- A camera looks out through the middle of a ring of LEDs, behind a clear dome. This part keeps the LEDs' light out of the lens without cutting into the picture.
- Measure from the plate that carries the LED board, outward.
- The lens barrel is 14 mm across and ends at 10.9 mm.
- The LED board is 1.6 mm thick, with a 29 mm hole round the barrel.
- The dome's inside is a sphere of 45 mm radius, centred 29 mm behind the plate.
- It carries no load, but must stay put when the vehicle is knocked. The air is dry and warmed by the lamp.
- 60 are needed each year.

Light can reach the lens directly from the LEDs, or by reflection from the dome. A black sleeve round the barrel stops the first. To hinder the second it must come close to the dome.

I make it 12 mm long and 28 mm across. Its front edge then lies about 43.2 mm from the dome's centre, which leaves a gap of 1.8 mm. It stands 1.1 mm ahead of the lens and clears the board's hole by 0.5 mm all round.

The bore is 14.1 mm for the first 8 mm, a glue fit on the barrel that needs no screws. Over the last 4 mm it flares to 24 mm, so the rim stays out of the picture.

It is a plain round piece, so I turn it from black PVC rod. The colour goes right through, and no coating can flake onto the lens.

CAD program (CadQuery, mm):

```python
"""Lens hood."""

import cadquery as cq

EDGE = 0.5
BOND = 0.05
BARREL_D = 14
HOOD_D, HOOD_L = 28, 12

HOOD_OUTSIDE = [(HOOD_D / 2, 0), (HOOD_D / 2, HOOD_L - EDGE), (HOOD_D / 2 - EDGE, HOOD_L)]
HOOD_INSIDE = [(BARREL_D / 2 + BOND, 0), (BARREL_D / 2 + BOND, HOOD_L - 4), (HOOD_D / 2 - 2, HOOD_L)]

result = (
    cq.Workplane("XZ")
    .polyline([*HOOD_OUTSIDE, *reversed(HOOD_INSIDE)])
    .close()
    .revolve(360, (0, 0, 0), (0, 1, 0))
)
```
